- Closes one end of a seawater ballast tank on a vehicle that dives to 2,500 m. Two a year.
- Outside: 25.2 MPa. Inside: sea water and air at no more than 0.3 MPa.
- The tank is a 6061 tube, 296 mm outside. Its end has a 246 mm sealing bore 36 mm deep, then 244 mm.
- In the tube's end face: four M8 holes on a 271 mm circle at 45°, and a 6 mm dowel on the same circle at the top, standing 8 mm proud.
- In the middle, from outside: a 3/4-16 UNF fitting with a 16 mm thread, open to the tank.
- A zinc anode with a 10 mm long M8 stud must stand in the water inside, and two more like it outside, on the flange.
- The cap must come off again after months at sea. The lathe swings 300 mm.

Pressure stretches the inner face, and here that face is wet. A high-strength alloy such as 7075 can crack under tension in brine, so I choose 6061-T6 and make up for it in thickness.

The flange is 30 mm and the spigot 32. On those 62 mm alone, 1.24 x 25.2 x (123/62)² = 123 MPa, about doubled at the central port: too close to 276. A boss 230 mm across adds 25 mm. At 87 mm the figures are 62 and about 125 MPa. The boss clears the 244 mm bore.

The cap is turned, then drilled, tapped and hard anodised, with the three M8 threads masked: the oxide insulates, and an anode protects only metal that it touches. Two grooves in the spigot take 5 mm O-rings. Two M8 threads in the flange jack the cap off. The anode's thread is 95 mm below the centre, where water lies first.

The model, in OpenSCAD:

```openscad
/* Tank cap. Its inner face is wet and in tension, so it is of 6061, which doesn't crack in brine, and thicker for it: about 125 MPa at the port. An anode stands low on that face. The tank's end face is z = 0; z points out to sea, and y up. */

$fn = 96;
eps = 0.01;

POWER_THREAD = 19.05;  // 3/4-16 UNF, for subsea bulkhead connectors
M8_PITCH = 1.25;
M8_CLEAR = 9;
M8_CORE = 6.8;
POWER_CORE = 17.5;
CONNECTOR_THREAD_L = 16;
DOWEL_PLAY = 0.05;  // a dowel's hole is so much over its size in this piece
POD_D = 296;
POD_SEAT = 246;
CAP_T = 30;
CAP_SPIGOT = 32;
CAP_PCD = 271;
CAP_SCREWS = 4;
CAP_RING_Z = [9, 22];
TANK_BOSS_D = 230;
TANK_BOSS_T = 25;
TANK_ANODE_R = 95;
CAP_DOWEL = [6, 16];

// The point that lies a length from a towards b.
function toward(a, b, length) = a + length * (b - a) / norm(b - a);

function corner(p) = [p[0] / 2, p[1]];

// Half the section of a round piece, from [diameter, z]; a third number chamfers that corner.
module half_section(points) {
    n = len(points);
    polygon([
        for (k = [0 : n - 1])
            let (p = points[k], here = corner(p))
            each len(p) > 2
                ? [for (j = [k + n - 1, k + 1]) toward(here, corner(points[j % n]), p[2])]
                : [here]
    ]);
}

// The corners of an O-ring groove about z in a spigot for the bore d, rising along z: 20% squeeze, 75% fill.
function ring_groove(d, z, cord) =
    let (half = round(6.6 * cord) / 10, root = d - 1.6 * cord)
    [[d - 0.1, z - half], [root, z - half], [root, z + half], [d - 0.1, z + half]];

module ring(pcd, count, start = 0, z = 0) {
    for (k = [0 : count - 1])
        rotate(start + 360 * k / count)
            translate([pcd / 2, 0, z])
                children();
}

// A hole down from the origin.
module sink(d, depth) {
    translate([0, 0, -depth])
        cylinder(d = d, h = depth + eps);
}

// A blind tapped M8 hole, drilled three pitches deeper.
module tap_m8(depth) {
    sink(8, depth);
    sink(M8_CORE, depth + ceil(3 * M8_PITCH));
}

// For half of a dowel of that diameter and length.
module dowel_hole(size) {
    sink(size[0] + DOWEL_PLAY, size[1] / 2 + 3);
}

module blank() {
    rotate_extrude($fn = 360)
        half_section([
            [0, -CAP_SPIGOT - TANK_BOSS_T],
            [TANK_BOSS_D, -CAP_SPIGOT - TANK_BOSS_T, 1.5],
            [TANK_BOSS_D, -CAP_SPIGOT],
            [POD_SEAT - 0.1, -CAP_SPIGOT, 1.5],
            each ring_groove(POD_SEAT, -CAP_RING_Z[1], 5),
            each ring_groove(POD_SEAT, -CAP_RING_Z[0], 5),
            [POD_SEAT - 0.1, 0],
            [POD_D, 0, 1],
            [POD_D, CAP_T, 3],
            [0, CAP_T]
        ]);
}

difference() {
    blank();

    ring(CAP_PCD, CAP_SCREWS, 45, CAP_T)
        sink(M8_CLEAR, CAP_T + eps);

    ring(CAP_PCD, 2, 0, CAP_T)
        sink(8, CAP_T + eps);  // threads for jacking the cap off; at sea the two outer anodes sit in them and keep them clean

    translate([0, CAP_PCD / 2, 0])
        mirror([0, 0, 1])
            dowel_hole(CAP_DOWEL);

    // the port
    translate([0, 0, CAP_T]) {
        sink(POWER_THREAD, CONNECTOR_THREAD_L + 3);
        sink(POWER_CORE, CAP_T + CAP_SPIGOT + TANK_BOSS_T + eps);
    }

    // the anode's screw
    translate([0, -TANK_ANODE_R, -CAP_SPIGOT - TANK_BOSS_T])
        mirror([0, 0, 1])
            tap_m8(12);
}
```
